We need one lever of a pair of hand tile nippers, 50,000 a year, for damp, gritty use. Datum: pivot axis at the origin, lap face z = 0, handle toward +x, the other lever below.

- Carbide tip, brazed with a 0.1 mm gap: x −30 to −27.5, y −6.5 to −1.5, z −12.5 to 2.5. The bite pushes it toward −y with 1,950 N.
- Rivet: a knurled 6.55 mm tail pressed in, its end then spun to a 9.5 mm head on the outer face; its 7.9 mm shoulder seats on the lap face.
- Closing stop: the other lever's face on y = 0, x 14 to 20, z ±2; 3,300 N.
- Opening stop, at 42°: its lug arrives at (5, −15), z 0 to 3.5.
- Spring: 1.3 mm wire through (29, 7.5), bent over outside.
- Hand: 400 N at x = 140, in plane z = 0, through a 2 mm soft sleeve starting at x = 35.5.

Keep the bare handle above y = 6.5 past x = 35, above y = 9.5 past x = 80, and short of x = 195.

The tip reaches 12.5 mm below the lap face, yet the hand pulls in the plane of that face, so this lever changes level twice. Cutting that from solid wastes most of the metal. I drop-forge it in C45, parted on z = 0 with 5° of draft, and harden it to about 44 HRC.

The boss and shank are a 5.5 mm plate. A rounded ramp carries the jaw down to the tip, and a joggle centres the 7 mm tang on z = 0. The tang is worked hardest near x = 54: 400 × 86 / 76 mm³ = 450 MPa, well under the steel's yield.

A 7 mm wide lug overhangs the shank's inner edge and is milled back to y = 0 for the closing stop. The back of the jaw slants through (5, −15) to meet the other lug.

The tip gets a milled step with two faces, so the bite presses it onto the floor. The pivot hole is 6.5 mm, 0.05 mm tight on the tail, and chamfered at both mouths; the chamfer on the lap side clears the root of the tail.

The part in FreeCAD (millimetres):

```python
"""Rear half."""

import FreeCAD as App
import Part
from FreeCAD import Vector
from math import cos, radians, tan

draft_angle, edge_r, blend_r = 5, 1.5, 2
plate_t = 5.5
tang_t = 7
outline = [  # x, y, corner radius
    (-7, 15.5, 17), (-13, -13.5, 3.5), (-31.5, 0, 3), (-31, -25, 14.5),  # boss, throat, jaw
    (-3, -25, 24), (8.5, -10, 20), (11, 2.5, 3), (31, 4.5, 4), (34, 7, 4),  # back of the jaw, shank
    (50, 9, 50), (78, 17, 35), (98, 14.5, 100), (155, 12.5, 80), (169.5, 13.5, 2.9),  # tang, inner edge
    (169, 19.5, 2.9), (155, 19, 80), (98, 22.5, 100), (78, 25.5, 40), (49, 18, 50)]  # tang, outer edge
joggle_x, joggle_run, step_x = 31.5, 3, 33  # the outer side steps down later than the lap side does, so the neck keeps its thickness
ramp_x, crest_x = -16, -26
jaw_h, chin_h = 12.5, 2.5  # the jaw reaches so far below and above the lap face
crown_r = 6  # the rear jaw's ramp rounds over into its pad
pad_y, cheek_angle, cheek_r = -15.5, 38, 20  # the back of each jaw slopes away from its pad; the rear one is rounded
lug_x, lug_w, lug_l, lug_r = 17, 7, 10, 2.5
lug_h, lug_back = 3.5, 2  # on the lap side and on the outer side
nose_stock = 0.8
hook_at, hook_hole_d, hook_sink_d = (29, 7.5), 1.7, 3.6  # countersunk outside, for the bend of the wire
face_x = -30  # the flat front of each jaw
closed_gap = 3  # between the edges at the stop
tip_t = 2.5
tip_h = 5
braze_gap = 0.1
seat_x = face_x + tip_t + braze_gap
seat_y = -closed_gap / 2 - tip_h - braze_gap
root_r = 0.2
tail_d = 6.5
tail_mouth_d = tail_d + 2 * root_r
nose_x, end_x, under = -35, 175, 4
outer_handle = [(step_x, plate_t, blend_r), (step_x + plate_t - tang_t / 2, tang_t / 2, blend_r), (end_x, tang_t / 2, 0)]
lap_handle = [(joggle_x - joggle_run / 2, -blend_r, blend_r), (joggle_x + joggle_run, tang_t / 2, blend_r), (end_x, tang_t / 2, 0)]
rear_outer = [(nose_x, chin_h, 0), (crest_x, chin_h, crown_r), (ramp_x, plate_t, crown_r), *outer_handle]
rear_lap = [(nose_x, jaw_h, 0), (crest_x, jaw_h, crown_r), (ramp_x, -blend_r, blend_r), *lap_handle]


def rounded(corners, z=0, grow=0):
    """A closed wire through corners (x, y, radius), given anticlockwise. Rounded corners let it grow outwards."""
    up = Vector(0, 0, 1)
    bends = []
    for i, (x, y, r) in enumerate(corners):
        corner = Vector(x, y, z)
        before, after = corners[i - 1], corners[(i + 1) % len(corners)]
        come = Vector(x - before[0], y - before[1], 0).normalize()
        go = Vector(after[0] - x, after[1] - y, 0).normalize()
        half = come.getAngle(go) / 2
        come_out, go_out = come.cross(up), go.cross(up)
        start = corner - come * (r * tan(half)) + come_out * grow
        middle = corner + (go - come).normalize() * (r / cos(half) - r) + (come_out + go_out).normalize() * grow
        end = corner + go * (r * tan(half)) + go_out * grow
        bends.append((r, start, middle, end))

    edges = []
    last = bends[-1][3]
    for r, start, middle, end in bends:
        edges.append(Part.LineSegment(last, start).toShape())
        if r:
            edges.append(Part.Arc(start, middle, end).toShape())
        last = end
    return Part.Wire(edges)


def drafted(corners, bottom, top):
    """The outline with draft, true to size on the parting."""
    slope = tan(radians(draft_angle))
    sections = [rounded(corners, z, -z * slope) for z in (bottom, top)]
    return Part.makeLoft(sections, True, True)


def relief(side_view, cheek_blend):
    """What one die forms: the drafted outline, cut to a side view, its edges rounded, the back of the jaw sloped."""
    side = rounded([(nose_x, -under, 0), (end_x, -under, 0), *side_view[::-1]])
    foot_y = pad_y - jaw_h / tan(radians(cheek_angle))
    cheek = rounded([(foot_y, 2 * jaw_h, 0), (foot_y, 0, 0), (pad_y, jaw_h, cheek_blend), (0, jaw_h, 0), (0, 2 * jaw_h, 0)])

    side_face = Part.Face(side).rotated(Vector(0, 0, 0), Vector(1, 0, 0), 90)  # x, y to x, z
    side_prism = side_face.translated(Vector(0, end_x, 0)).extrude(Vector(0, -2 * end_x, 0))
    body = drafted(outline, -under, jaw_h + under).common(side_prism)
    top = []
    for face in body.Faces:
        u0, u1, v0, v1 = face.ParameterRange
        if face.normalAt((u0 + u1) / 2, (v0 + v1) / 2).z > 0.2:
            top.extend(face.Edges)
    rim = [edge for edge in top if sum(edge.isSame(other) for other in top) == 1]
    body = body.makeFillet(edge_r, rim)

    cheek_face = Part.Face(cheek).rotated(Vector(0, 0, 0), Vector(1, 1, 1), 120)  # x, y to y, z
    cheek_prism = cheek_face.extrude(Vector(nose_x, 0, 0))
    above = Part.makeBox(3 * end_x, 2 * end_x, 4 * jaw_h, Vector(-1.5 * end_x, -end_x, 0))
    return body.cut(cheek_prism).common(above)


def lug(height):
    x0, x1 = lug_x - lug_w / 2, lug_x + lug_w / 2
    corners = [(x0, -nose_stock, lug_r), (x1, -nose_stock, lug_r), (x1, lug_l, lug_r), (x0, lug_l, lug_r)]
    body = drafted(corners, 0, height)
    return body.makeFillet(edge_r, [edge for edge in body.Edges if edge.CenterOfMass.z > height - 0.01])


def forging(outer, lap):
    """Both sides of a half, with its stop lug."""
    outer_side = relief(outer, blend_r).fuse(lug(lug_back))
    lap_side = relief(lap, cheek_r).fuse(lug(lug_h)).mirror(Vector(0, 0, 0), Vector(0, 0, 1))
    return outer_side.fuse(lap_side).removeSplitter()


blank = forging(rear_outer, rear_lap)
pivot_d = tail_d
outer_mouth_d = tail_mouth_d

front = Part.makeBox(
    2 * (face_x - nose_x), 2 * end_x, 4 * jaw_h,
    Vector(face_x - 2 * (face_x - nose_x), -end_x, -2 * jaw_h))
seat = Part.makeBox(2 * tip_t, 2 * tip_h, 4 * jaw_h, Vector(seat_x - 2 * tip_t, seat_y, -2 * jaw_h))
nose = Part.makeBox(lug_w, 2 * nose_stock, 4 * jaw_h, Vector(lug_x - lug_w / 2, -2 * nose_stock, -2 * jaw_h))

part = blank.cut(front).cut(seat).cut(nose)

down = Vector(0, 0, -1)
for (x, y), hole_d, sink_d in [((0, 0), pivot_d, outer_mouth_d), (hook_at, hook_hole_d, hook_sink_d)]:
    mouth = Vector(x, y, plate_t)
    part = part.cut(Part.makeCylinder(hole_d / 2, 4 * jaw_h, mouth, down))
    part = part.cut(Part.makeCone(sink_d / 2, 0, sink_d / 2, mouth, down))
# on the lap side the mouth clears the radius at the root of the rivet's tail
lap_mouth_r = pivot_d / 2 + root_r
part = part.cut(Part.makeCone(lap_mouth_r, 0, lap_mouth_r))

result = part.removeSplitter()
Part.show(result)
```
